- Role: a soft, raised trim ring round a bicycle's handlepost. It carries no load.
- Post: painted aluminium tube, 36 mm outside diameter.
- Position: centred 41 mm above the tube's lower end. It must stay there without adhesive and without marking the paint.
- Fitting: it goes on from the upper end, by hand, after painting. On the way it passes a fixed plate, 6 mm thick, that stands about 16 mm out from the tube.
- It sits in sun, rain and road salt, and is touched when the post is folded.
- 30,000 a year.

Passing the fixed plate decides the material. The ring has to stretch by about a quarter and then recover, which a rigid or split plastic ring would not do neatly. EPDM rubber does, and it stands up to sun and salt.

The bore is 35.1 mm, 2.5 per cent under the tube's 36 mm, so the ring grips by its own tension and needs no glue. Small chamfers at both ends of the bore help it over the tube's edge.

The ring is 10 mm wide and 44 mm across, a wall of about 4.5 mm. The outside is fullest in the middle and falls away by 0.5 mm to each rounded edge. That shape lets it leave a compression mould parted at mid-height, and both ends are alike, so it cannot be fitted upside down.

The model, in FreeCAD:

```python
"""Post band. z = 0 is its mid-height, which sits 41 mm above the tube's lower end."""

import FreeCAD as App
import Part
from FreeCAD import Vector

STRETCH = 0.025
OUTER_D = 36
BAND_D, BAND_Z = 45, (36, 46)

half, bore, outside = (BAND_Z[1] - BAND_Z[0]) / 2, OUTER_D * (1 - STRETCH) / 2, BAND_D / 2 - 0.5
lower = [(bore, -3), (bore + 0.5, -half), (outside - 0.5, -half), (outside, -1.5)]

points = [Vector(r, 0, z) for r, z in lower + [(r, -z) for r, z in lower[::-1]]]
profile = Part.Face(Part.makePolygon(points + points[:1]))
band = profile.revolve(Vector(0, 0, 0), Vector(0, 0, 1), 360)

# outer rims of the two end faces
rims = [
    e for e in band.Edges
    if isinstance(e.Curve, Part.Circle) and abs(e.Curve.Radius - (outside - 0.5)) < 1e-4
]
result = band.makeFillet(1.5, rims)
Part.show(result)
```
